- Joins the ball nut of an electric linear actuator to its push rod, and hands the nut's turning reaction to two plastic sliders.
- 20,000 a year.
- Load: 6,100 N push or pull, with 6.8 N m of torque in either direction.
- Datum: the front face of the nut's 32.5 mm body; distances run forward.
- Nut: an M26x1.5 nose, 12 mm long.
- Sliders: two opposite pegs, 6.96 mm in diameter and 4.5 mm long, at 16 mm. The slider shells surround the carrier at 38.1 mm inside diameter.
- Push rod: a tube 28.6 mm outside, seated at 22 mm, with an M25x1 thread inside for 15 mm.
- Screw: 16 mm, passing right through.
- End stop: at full stroke, a washer of 10 x 20 mm on the screw's tip must be met at 36 mm.
- Greased and enclosed, −30 to +70 °C.

This part is nearly all threads and diameters on one axis, so I turn it from free-cutting 11SMnPb30 bar, then drill the cross holes and phosphate it.

The 38 mm body screws onto the nut's nose, and its rear face takes the push directly from the nut's body. In one direction the torque would unscrew the nose, so an M4 set screw locks it. The 7 mm cross hole for the pegs starts 12.5 mm from the rear face, just past the end of the nose.

At the front, a shoulder takes the rod's push and an M25x1 spigot its pull. The relief behind that thread is the weakest section, 23.5 mm outside and 17 mm inside: 6,100 / 207 = 29 MPa.

The front bore is only 17 mm. It clears the screw by 0.5 mm all round and leaves an end face that can meet the 20 mm stop washer. The overall length of 36 mm sets where the stroke ends.

The part in OpenSCAD (millimetres):

```openscad
// Nut carrier.

$fn = 96;

EDGE = 0.3;  // broken edges of turned pieces
NOSE_D = 26;
NOSE_L = 12;
CARRIER_D = 38;
CARRIER_BODY = 22;
CARRIER_L = 36;
ROD_THREAD = 25;
BORE_D = 17;
BORE_START = NOSE_L + 3.5;
// reliefs: diameter, start, end
CARRIER_RELIEF = [ROD_THREAD - 1.5, CARRIER_BODY, CARRIER_BODY + 2];
NOSE_RELIEF = [NOSE_D + 0.5, NOSE_L + 0.5, BORE_START];
SET_SCREW_AT = 6;
SET_SCREW_D = 4;
PEG_AT = 16;
PEG_D = 7;

// What is revolved about z.
module half_section() {
    polygon([
        // outside, going up
        [CARRIER_D / 2 - EDGE, 0],
        [CARRIER_D / 2, EDGE],
        [CARRIER_D / 2, CARRIER_BODY - EDGE],
        [CARRIER_D / 2 - EDGE, CARRIER_BODY],
        [CARRIER_RELIEF[0] / 2, CARRIER_RELIEF[1]],
        [CARRIER_RELIEF[0] / 2, CARRIER_RELIEF[2]],
        [ROD_THREAD / 2, CARRIER_RELIEF[2]],
        [ROD_THREAD / 2, CARRIER_L - EDGE],
        [ROD_THREAD / 2 - EDGE, CARRIER_L],
        // bore, going down
        [BORE_D / 2 + EDGE, CARRIER_L],
        [BORE_D / 2, CARRIER_L - EDGE],
        [BORE_D / 2, BORE_START + EDGE],
        [BORE_D / 2 + EDGE, BORE_START],
        [NOSE_RELIEF[0] / 2, NOSE_RELIEF[2]],
        [NOSE_RELIEF[0] / 2, NOSE_RELIEF[1]],
        [NOSE_D / 2, NOSE_RELIEF[1]],
        [NOSE_D / 2, EDGE],
        [NOSE_D / 2 + EDGE, 0]
    ]);
}

difference() {
    rotate_extrude() half_section();

    // set screw, through the +y wall only
    translate([0, 0, SET_SCREW_AT])
        rotate([-90, 0, 0])
            cylinder(d = SET_SCREW_D, h = CARRIER_D);

    // peg, through both walls
    translate([0, 0, PEG_AT])
        rotate([0, 90, 0])
            cylinder(d = PEG_D, h = 2 * CARRIER_D, center = true);
}
```
